- Job: a ground runner under one side of a 38.5 kg spraying drone.
- Two leg fittings grip it, 75 mm each side of its middle. Each has a 20.1 mm bore and is 25 mm long.
- An M3 screw crosses each fitting and both walls of the runner, 24° from level.
- A foam sleeve, 164 mm long with an 18 mm bore, is pushed over each end and touches the ground.
- The craft needs a footing at least 470 mm long.
- Hard landing: 378 N up on each end, at worst at the very tip.
- Mud, stones, wet crops and pesticide.
- 400 a year.

A straight tube, 20 × 1.5 mm and 524 mm long, gives the footing and leaves 10.5 mm between each sleeve and its leg fitting.

With the landing force at the tip, the lever to the fitting's face is 262 − 87.5 = 174.5 mm. That makes 66 N m, or 176 MPa on a section modulus of 375 mm³. In 6061 the margin to yield would be about 1.6, which is thin for a piece that also strikes stones. 7075-T6 raises it to about 2.7.

The tube is sawn and drilled. The 3.2 mm screw holes lie 24° from level, where an upright load makes only 0.4 of the peak stress, so their edges see about 230 MPa at most. Both ends are chamfered 0.3 mm inside and outside: the foam has to stretch from 18 to 20 mm as it goes on, and a sharp edge would cut it.

CAD program (build123d, mm):

```python
"""Skid. It lies along z, with its middle at the origin.

On the craft x points outward and 24° above level, so UP and DOWN only name the two walls that a screw crosses.
"""

import math
from functools import cache
from build123d import *

EDGE = 0.3  # chamfer on both ends, inside and outside
ARM_D = 40
ARM_SEAT = 39.8
TUBE_D = 20
TUBE_WALL = 1
LEG_WALL = 1.5
SKID_L = 524
LEG_Y = 75
BOTTOM = (Align.CENTER, Align.CENTER, Align.MIN)


def outline(points, inset=0.0, corner=0.0, plane=Plane.XY):
    """A polygon on a plane, with its sides moved in and its corners rounded."""
    if sum(a[0] * b[1] - b[0] * a[1] for a, b in zip(points, [*points[1:], points[0]])) < 0:
        points = points[::-1]
    with BuildSketch(plane) as sketch:
        Polygon(*points, align=None)
        if inset:
            offset(amount=-inset, kind=Kind.INTERSECTION)
        if corner:
            fillet(sketch.vertices(), corner)
    return sketch.sketch


def turned(profile):
    """The solid of revolution about z of a profile of (radius, z) points."""
    with BuildPart() as part:
        revolve(outline(profile, plane=Plane.XZ), Axis.Z)
    return part.part


def drill(at, along, d, depth):
    """Cuts a flat-ended hole from a point into the part that is being built."""
    with Locations(Plane(origin=at, z_dir=along)):
        Cylinder(d / 2, depth, align=BOTTOM, mode=Mode.SUBTRACT)


def ring(outside, inside, z0, z1):
    return turned([(inside / 2, z0), (outside / 2, z0), (outside / 2, z1), (inside / 2, z1)])


def tube(d, wall, z0, z1, pins=(), seats=()):
    """Along z; pins: (z, direction) of holes in one wall; seats: (end, place) that are turned to size."""
    with BuildPart() as part:
        add(ring(d, d - 2 * wall, z0, z1))
        for seat in seats:
            add(turned([*seat_profile(*seat), (d, seat[1]), (d, seat[0])]), mode=Mode.SUBTRACT)
        for z, way in pins:
            drill((0, 0, z), way, 3.2, d)
    return part.part


def seat_profile(end, to):
    r, way = ARM_SEAT / 2, math.copysign(1, to - end)
    return [(r - 0.3, end), (r, end + 0.3 * way), (r, to - way), (ARM_D / 2, to)]


UP = (-1, 0, 0)
DOWN = (1, 0, 0)


def between(half, wall=TUBE_WALL):
    return TUBE_D, wall, -half, half


SKID = (*between(SKID_L / 2, LEG_WALL), [(z, w) for z in (-LEG_Y, LEG_Y) for w in (UP, DOWN)])


@cache
def make_skid():
    with BuildPart() as part:
        add(tube(*SKID))
        ends = part.faces().sort_by(Axis.Z)
        chamfer(ends[0].edges() + ends[-1].edges(), EDGE)
    return part.part


result = make_skid()
```
